- Job: the pressure tube of a flat air cylinder. It guides an oval piston, keeps it from turning and joins the two end caps.
- Datum: bore axis, y toward the top face.
- Piston: runs in an oval 24 x 42 mm, apex arcs R9, flank arcs R34.5, tolerance H11. Soft lip seals enter from the ends.
- Caps: faces 134 mm apart, 38 x 50 mm. Each has a spigot 5 mm long in the bore, with an O-ring 1.5 to 3.5 mm from the barrel's end.
- Cap screws: M6 at x ±13, y ±19.5, entering 12.5 mm, 3.3 kN each.
- Switches clip to a dovetail on the top face at x = 10.5: 6 mm wide at the top, 4.8 mm at the root, 4 mm high.
- Pressure: 10 bar, with short peaks near 21 bar. Sliding at 1 m/s.
- Room: 42 mm wide, 60 mm high.
- 6,000 a year.

Everything the barrel needs runs along its whole length: oval bore, dovetail and screw positions. That makes it an extrusion, and 6,000 a year carries the die. 6063-T6 extrudes well into such a section, and hard anodising gives the seals a surface that wears slowly.

The section is 38 mm wide and 54 mm high over the rail. The screw cores are extruded at 5 mm, so they only need countersinking and M6 taps, 16 mm deep for screws that enter 12.5 mm. Four channels in the flanks save mass. They leave 2 mm round the bore and 2 mm outside, tied by a 2 mm web at mid-height. At the apex the wall is 4 mm. There a 21 bar peak pulls with 2.1 x 42/2 = 44 N per mm, or 11 MPa; bending of the flanks is left to a proof test.

Each end of the bore opens with a 1 mm lead-in at 30 degrees, so seals fold in without being cut. It ends before the O-ring's place.

The part in build123d (millimetres):

```python
"""Barrel."""

import math
from build123d import *

STROKE = 100
LENGTH = 94 + STROKE
WIDTH = 38
HEIGHT = 50
CAP_L = 30
BARREL_L = LENGTH - 2 * CAP_L
SCREW_X, SCREW_Y = 13, 19.5
SCREW_PLACES = [(sx * SCREW_X, sy * SCREW_Y) for sx, sy in ((1, 1), (-1, 1), (-1, -1), (1, -1))]
M6 = 6
M6_CORE = 5
M6_SINK = 6.8
BORE_W, BORE_H, APEX_R = 24, 42, 9
APEX_Y = BORE_H / 2 - APEX_R
FLANK_R = (APEX_Y**2 + BORE_W**2 / 4 - APEX_R**2) / (BORE_W - 2 * APEX_R)
FLANK_X = FLANK_R - BORE_W / 2
FLANK_ANGLE = math.atan2(APEX_Y, FLANK_X)
BORE_LEAD, LEAD_ANGLE = 1, 30  # lead-in for the seals
SHOULDER_DROP, SHOULDER_R = 0.8, 5
LAND_X, LEDGE_X = 7.5, 15
RAIL_X, RAIL_W, RAIL_ROOT, RAIL_H, RAIL_R = 10.5, 6, 4.8, 4, 0.5
RAIL_GROOVE_W, RAIL_GROOVE_DEPTH = 1.4, 0.6
CHANNEL_WALL, CHANNEL_Y, CHANNEL_R = 2, (1, 14), 1.2  # lightening channels
BARREL_THREAD_L = 16


def tan(degrees):
    return math.tan(math.radians(degrees))


def section(points):
    """A half section in the XZ plane, through (x, z) points."""
    return Face(Wire.make_polygon([(x, 0, z) for x, z in points]))


def oval_corner(inset):
    """Where a flank meets an apex arc, on the oval that lies inset inside the bore."""
    r = APEX_R - inset
    return r * math.cos(FLANK_ANGLE), APEX_Y + r * math.sin(FLANK_ANGLE)


def oval(inset=0):
    """The bore's outline, drawn in by inset all round."""
    x, y = oval_corner(inset)
    with BuildSketch(mode=Mode.PRIVATE) as outline:
        with BuildLine():
            for s in (1, -1):
                ThreePointArc((s * x, -s * y), (s * (BORE_W / 2 - inset), 0), (s * x, s * y))
                ThreePointArc((s * x, s * y), (0, s * (BORE_H / 2 - inset)), (-s * x, s * y))
        make_face()
    return outline.sketch.face()


def round_oval(profile):
    """A section in the XZ plane, with x = 0 on the bore's wall and +x outward, carried once round the oval."""
    flank = math.degrees(FLANK_ANGLE)
    arcs = [((-FLANK_X, 0), FLANK_R, -flank, 2 * flank), ((0, APEX_Y), APEX_R, flank, 180 - 2 * flank)]
    with BuildPart(mode=Mode.PRIVATE) as ring:
        for half in (0, 180):
            for centre, radius, start, span in arcs:
                place = Rot(0, 0, half) * Pos(*centre) * Rot(0, 0, start)
                revolve(place * Pos(radius, 0) * profile, Axis(place.position, (0, 0, 1)), span)
    return ring.part


def barrel_section():
    top, bore, jacket = HEIGHT / 2, oval(), oval(-CHANNEL_WALL)
    with BuildSketch() as profile:
        RectangleRounded(WIDTH, HEIGHT - 2 * SHOULDER_DROP, SHOULDER_R)
        Rectangle(2 * LAND_X, HEIGHT)  # lands, flush with the caps
        with Locations((0, top)):
            Rectangle(LEDGE_X, SHOULDER_R, align=(Align.MIN, Align.MAX))
        Polygon((RAIL_X - RAIL_ROOT / 2, top), (RAIL_X + RAIL_ROOT / 2, top), (RAIL_X + RAIL_W / 2, top + RAIL_H), (RAIL_X - RAIL_W / 2, top + RAIL_H), align=None)  # sensor rail
        fillet(profile.vertices().group_by(Axis.Y)[-1], RAIL_R)
        with Locations((RAIL_X - RAIL_ROOT / 2, top)):
            Rectangle(RAIL_GROOVE_W, RAIL_GROOVE_DEPTH, align=(Align.MAX, Align.MAX), mode=Mode.SUBTRACT)
        add(bore, mode=Mode.SUBTRACT)
        with BuildSketch(mode=Mode.SUBTRACT) as channels:
            with GridLocations(0, sum(CHANNEL_Y), 1, 2):
                Rectangle(WIDTH - 2 * CHANNEL_WALL, CHANNEL_Y[1] - CHANNEL_Y[0])
            add(jacket, mode=Mode.SUBTRACT)
            fillet(channels.vertices().filter_by(lambda v: round(abs(v.Y), 3) in CHANNEL_Y), CHANNEL_R)
        with Locations(*SCREW_PLACES):
            Circle(M6_CORE / 2, mode=Mode.SUBTRACT)
    return profile.sketch.face()


profile = barrel_section()
lead = round_oval(section([(-1, 0), (BORE_LEAD * tan(LEAD_ANGLE), 0), (0, BORE_LEAD), (-1, BORE_LEAD)]))
with BuildPart() as barrel:
    extrude(profile, BARREL_L, dir=(0, 0, 1))
    for end in (Pos(0, 0, BARREL_L), Rot(180, 0, 0)):
        with Locations(end):
            add(lead, rotation=(180, 0, 0), mode=Mode.SUBTRACT)
            with Locations(*SCREW_PLACES):
                CounterSinkHole(M6 / 2, M6_SINK / 2, BARREL_THREAD_L, 90)

result = barrel.part
```
